A V-twin engine, with a hydraulic pump bolted to its output end, has to stand on four rubber mounts as one unit that can be lifted in and out. The bed joins the engine's feet to those mounts. Measured from the engine's output face on its centreline, the feet take M10 bolts 135 mm to each side, 40 and 200 mm ahead. The mounts, 50 mm across with M10 threads, are 185 mm to each side, 139 mm ahead and 311 mm behind.

The whole unit weighs about 99 kg, and rough ground may treble that. Expect oil, heat and some bilge water. Yearly need is 25.

Feet and mounts are on different patterns but both are flat, so one thick plate joins them without welding. It is 10 mm 5052 aluminium, laser-cut, 430 wide and 560 long, which covers all four mounts.

As a beam over the 450 mm between mount rows, with the weight in the middle, it sees 971 × 450/4 = 109 N m. Even on the 280 mm of width left beside a window that is 23 MPa, or about 70 MPa at three times the weight, well under the sheet's yield. Two windows of 150 × 130 raise the stress by half, from 15 MPa on the full width, which the sheet can spare, and save about 1 kg. Their corners have a radius of 30 to avoid cracks. All eight holes are 11 mm for M10, which leaves play to line up the mounts.

CAD program (CadQuery, mm):

```python
"""Engine bed."""

import cadquery as cq


def corners(width, length, x=0, y=0):
    return [(x + i * width / 2, y + j * length / 2) for i in (-1, 1) for j in (-1, 1)]


RIGHT = -1
LEFT = 1
SIDES = (RIGHT, LEFT)
PLATE = 5
BEARER_Y = (420, 870)
FIREWALL_Y = 225
FAN_SEAL_GAP = 9
ENGINE_LENGTH = 320
ENGINE_Y = FIREWALL_Y + PLATE + FAN_SEAL_GAP + ENGINE_LENGTH
MOUNT_X = 185
BED_T = 10
BED_W = 430
BED_Y = (340, 900)
ENGINE_FEET = corners(270, 160, 0, -120)

bed = (
    cq.Workplane("XY")
    .center(0, sum(BED_Y) / 2 - ENGINE_Y)
    .rect(BED_W, BED_Y[1] - BED_Y[0])
    .extrude(-BED_T)
    .edges("|Z")
    .fillet(20)
)
windows = (
    cq.Workplane("XY")
    .pushPoints([(0, -120), (0, 210)])
    .rect(150, 130)
    .extrude(-BED_T)
    .edges("|Z")
    .fillet(30)
)
holes = (
    cq.Workplane("XY")
    .pushPoints(ENGINE_FEET + [(side * MOUNT_X, y - ENGINE_Y) for side in SIDES for y in BEARER_Y])
    .circle(11 / 2)
    .extrude(-BED_T)
)

result = bed.cut(windows).cut(holes)
```
